This piece carries a swinging thruster and the fixed ends of its two steering actuators under an underwater vehicle. Take the pivot's centre as datum. A plate 165 mm above holds it with three M6 screws, 113, 176 and 239 mm ahead. The joint's cross is 28 mm square and turns on a vertical axis, on 8 mm pins in flanged bushes of 10 mm outside diameter that need 1 mm between cross and seat. The actuators' eyes lie 288 mm ahead, one 51 mm to starboard and one 51 mm below, on posts made to length and held by M6 screws; their 44 mm cans fill those lines from 40 to 264 mm ahead. Each pushes up to 1,150 N, and a knock adds 250 N across the pivot in any direction. An angle sensor needs two M3 threads 16 and 23 mm ahead, over the upper pin, and a 50 mm zinc an M6 one. Sea water; five a year.

Actuator push and pivot reaction are equal and opposite, so one plate that reaches from the eyes to the pivot closes the force in itself. The two lie 51 mm apart, though, so besides the knock the mounting takes a couple of 1,150 × 51 = 59 N m from each actuator. Over the 126 mm between the outer screws that is 465 N at each, which an M6 carries easily. I mill it from 20 mm 6061. At five a year that beats welding, which would soften the alloy and pull the pivot out of line.

The aft end is a fork: two ears 8 mm thick and 30 mm apart, bored in line to 10 mm for the bushes. A vertical knock lands on one ear, 250 × 27 / 213 = 32 MPa. The starboard actuator bends the front with 1,150 × 51 = 59 N m, about 11 MPa in the section there.

The lower edge runs 15 mm under the axis, clear of the lower can, and drops to 40 mm only at the toe, where that actuator's post stands. The top face is 159 mm long for the three M6 threads, each 15 mm deep. A window of 70 × 100 mm lightens the web.

The model, in CadQuery:

```python
"""Hanger. Hangs from the plate above and ends in the fixed yoke of the universal joint; origin at the pivot, x aft, y to starboard, z up."""

import math
import cadquery as cq

UNDERSIDE = 418
AXIS_Z = 245
PIVOT_X = 1985
SUPPORT_X = (1690, 1895)
SUPPORT_T = 8
HANGER_T, HANGER_X, HANGER_TOE, HANGER_FOOT, HANGER_SCREW_X, ANODE_AT = 20, 1730, 1673, 40, (1746, 1809, 1872), (1760, 340)
BUSH_D = 10
EAR_GAP, EAR_T, EAR_TIP, CROSS = 1, 8, 10, 14  # an ear stands EAR_GAP off the face that its pin seats on
SENSOR_SCREWS = (16, 23)
TAIL_PIVOT = 288

COARSE = {3: 0.5, 4: 0.7, 5: 0.8, 6: 1, 8: 1.25, 12: 1.75}


def tapped(size, depth):
    """A blind threaded hole, up from the origin. It is drilled three pitches deeper than its thread."""
    pitch = COARSE[size]
    r, drilled = (size - pitch) / 2, depth + 3 * pitch
    tip = drilled + r / math.tan(math.radians(59))
    return (
        cq.Workplane("XZ")
        .polyline([(0, 0), (size / 2, 0), (size / 2, depth), (r, depth), (r, drilled), (0, tip)])
        .close()
        .revolve(360, (0, 0, 0), (0, 1, 0))
    )


EAR_IN, EAR_OUT = CROSS + EAR_GAP, CROSS + EAR_GAP + EAR_T
SUPPORT_Z = UNDERSIDE - SUPPORT_T
HANGER_TOP = SUPPORT_Z - AXIS_Z

front, toe, aft = HANGER_X - PIVOT_X, HANGER_TOE - PIVOT_X, SUPPORT_X[1] - PIVOT_X - 6

# corners (x, z, radius)
corners = [
    (front, HANGER_TOP, 0),
    (front, 80, 40),
    (toe, 24, 20),
    (toe, -HANGER_FOOT, 12),
    (12 - TAIL_PIVOT, -HANGER_FOOT, 3),
    (22 - TAIL_PIVOT, -EAR_IN, 8),
    (-48, -EAR_IN, 10),
    (-34, -EAR_OUT, 10),
    (EAR_TIP, -EAR_OUT, 0),
    (EAR_TIP, -EAR_IN, 0),
    (-27, -EAR_IN, 6.5),
    (-27, EAR_IN - 2, 6.5),
    (-22, EAR_IN, 0),
    (EAR_TIP, EAR_IN, 0),
    (EAR_TIP, EAR_OUT, 0),
    (aft, EAR_OUT, 30),
    (aft, HANGER_TOP, 0),
]
hanger = cq.Workplane("XZ").polyline([(x, z) for x, z, _ in corners]).close().extrude(HANGER_T / 2, both=True)
for x, z, radius in corners:
    if radius:
        hanger = hanger.edges(cq.selectors.NearestToPointSelector((x, 0, z))).fillet(radius)

# window
window = cq.Workplane("XY").box(70, 2 * HANGER_T, 100).edges("|Y").fillet(22)
hanger = hanger.cut(window.translate((aft - 62, 0, HANGER_TOP / 2)))

# pivot bore, reamed through both ears
hanger = hanger.cut(cq.Workplane("XY").circle(BUSH_D / 2).extrude(EAR_OUT + 2, both=True))

# M6 from the top and from the foot
for x in HANGER_SCREW_X:
    hanger = hanger.cut(tapped(6, 15).rotate((0, 0, 0), (1, 0, 0), 180).translate((x - PIVOT_X, 0, HANGER_TOP)))
hanger = hanger.cut(tapped(6, 16).translate((-TAIL_PIVOT, 0, -HANGER_FOOT)))

# M6 through the thickness, for the tail and the anode
hanger = hanger.cut(
    cq.Workplane("XZ")
    .pushPoints([(-TAIL_PIVOT, 0), (ANODE_AT[0] - PIVOT_X, ANODE_AT[1] - AXIS_Z)])
    .circle(6 / 2)
    .extrude(HANGER_T, both=True)
)

# M3 through the upper ear, for the sensor
hanger = hanger.cut(
    cq.Workplane("XY", origin=(0, 0, EAR_IN - 3))
    .pushPoints([(-x, 0) for x in SENSOR_SCREWS])
    .circle(3 / 2)
    .extrude(EAR_T + 5)
)

result = hanger
```
